Design the frame round the screen of a desktop teaching scanner. Take the screen's centre as datum and look from the back: x to the right, y up the slope.

- The screen module, 60.3 × 42.7 mm, comes through from behind and stands slightly proud.
- Its circuit board lies flat against the back, with M2 holes at x ±33, y ±18.75. Eight solder tails stand 1.2 mm out of the board towards this part, at x 32, from y −8.75 to 8.75.
- Side plates stand at both ends, their inner faces 87 mm apart. Each has two slots, 10.3 × 2.8 mm and 2.5 mm deep, centred on y ±21, and a hole for an M2 × 8 screw at y 0.

The worst load is a thumb pressing 30 N on the middle of the frame above the screen. There is no mould budget. Learners assemble it without glue. 2,000 a year, indoors.

A flat frame with a window suits laser-cut acrylic, here 2.5 mm thick. The plate is 87 × 59 mm, so its ends bear on the side plates.

The window is 60.9 × 43.3 mm, 0.3 mm clear all round, with R1 corners because acrylic cracks from sharp ones. That leaves rails 7.85 mm high. If the uprights hold a rail's ends, the thumb gives at most 30 × 60.9 / 4 = 457 N mm over 8.2 mm³, or 56 MPa, against about 70 at break. The uprights also give a little, so this needs a test.

Two 10 mm tabs at each end, level with the ends of the rails, locate the plate. Between them a cross-shaped slot holds a captive M2 nut.

On the right the window is widened to x 33.5 over 21 mm of height, to clear the solder tails. Only 3.5 mm then remains between that relief and the nut slot. The board's screw holes keep 1.4 mm to the window.

The model, in FreeCAD:

```python
"""Display panel. z runs from the screen's face to the back."""

import FreeCAD as App
import Part
from FreeCAD import Vector

SHEET, SHEET_LIMIT = 2.5, 0.15  # every plate is extruded acrylic, bought and gauged to this limit each way
CORNER = 3
PLAY = 2 * SHEET_LIMIT  # of a tab in its slot: the thickest sheet still has 0.15
NUT_PLAY = 0.1  # across a captive nut's flats, so that its corners can't turn
SCREEN_PLAY = 0.6
SCREEN_WINDOW_R = 1
M2_CUT = 2.3
LEAD_IN = 0.5
NUT_FLATS, NUT_H = 4, 1.6  # ISO 4032 M2
CROSS_DEPTH, CROSS_WEB = 6.5, 2.8  # cross slot: its depth, and from the edge to the nut
PANEL_W = 87
PANEL_H = 59
PANEL_TAB, PANEL_TAB_PITCH = 10, 42  # at the ends of the rails above and below the screen
PIN_RELIEF_W, PIN_RELIEF_H = 3, 21  # in the panel, for the socket's solder joints
BOARD_R = 1
DISPLAY_HOLES = (66, 37.5)
DISPLAY_XH = (32, 0)
SCREEN_W = 60.3
SCREEN_H = 42.7


def row(ways, pitch):
    return [(k - (ways - 1) / 2) * pitch for k in range(ways)]


def corners(size):
    return [(x, y) for y in row(2, size[1]) for x in row(2, size[0])]


def rounded_plate(width, height, radius, x=0, y=0):
    """Centred on (x, y), with its upright edges rounded."""
    box = Part.makeBox(width, height, SHEET, Vector(x - width / 2, y - height / 2, 0))
    upright = [e for e in box.Edges if e.BoundBox.ZLength > SHEET / 2]
    return box.makeFillet(radius, upright)


def tab(width):
    """Stands out from an edge on the x axis toward -y, with a lead-in."""
    w = width / 2
    outline = Part.makePolygon([
        Vector(-w, 0, 0),
        Vector(-w, -SHEET + LEAD_IN, 0),
        Vector(-w + LEAD_IN, -SHEET, 0),
        Vector(w - LEAD_IN, -SHEET, 0),
        Vector(w, -SHEET + LEAD_IN, 0),
        Vector(w, 0, 0),
        Vector(-w, 0, 0),
    ])
    return Part.Face(outline).extrude(Vector(0, 0, SHEET))


def cross_slot():
    """Takes an M2 screw and its captive nut, from an edge on the x axis toward +y."""
    nut_w = NUT_FLATS + NUT_PLAY
    screw = Part.makeBox(M2_CUT, CROSS_DEPTH, SHEET, Vector(-M2_CUT / 2, 0, 0))
    nut = Part.makeBox(nut_w, NUT_H + PLAY, SHEET, Vector(-nut_w / 2, CROSS_WEB, 0))
    return screw.fuse(nut)


tabs = []
cuts = []
for side in (1, -1):
    turn = App.Rotation(Vector(0, 0, 1), side * 90)
    for y in row(2, PANEL_TAB_PITCH):
        place = App.Placement(Vector(side * PANEL_W / 2, y, 0), turn)
        tabs.append(tab(PANEL_TAB).transformed(place.toMatrix()))
    place = App.Placement(Vector(side * PANEL_W / 2, 0, 0), turn)
    cuts.append(cross_slot().transformed(place.toMatrix()))

window = rounded_plate(SCREEN_W + SCREEN_PLAY, SCREEN_H + SCREEN_PLAY, SCREEN_WINDOW_R)
pin_relief = rounded_plate(2 * PIN_RELIEF_W, PIN_RELIEF_H, BOARD_R,
                           DISPLAY_XH[0] - PIN_RELIEF_W / 2, DISPLAY_XH[1])
cuts.append(window.fuse(pin_relief))
for x, y in corners(DISPLAY_HOLES):
    cuts.append(Part.makeCylinder(M2_CUT / 2, SHEET, Vector(x, y, 0)))

panel = rounded_plate(PANEL_W, PANEL_H, CORNER).multiFuse(tabs).removeSplitter()
for tool in cuts:
    panel = panel.cut(tool)

result = panel.removeSplitter()
Part.show(result)
```
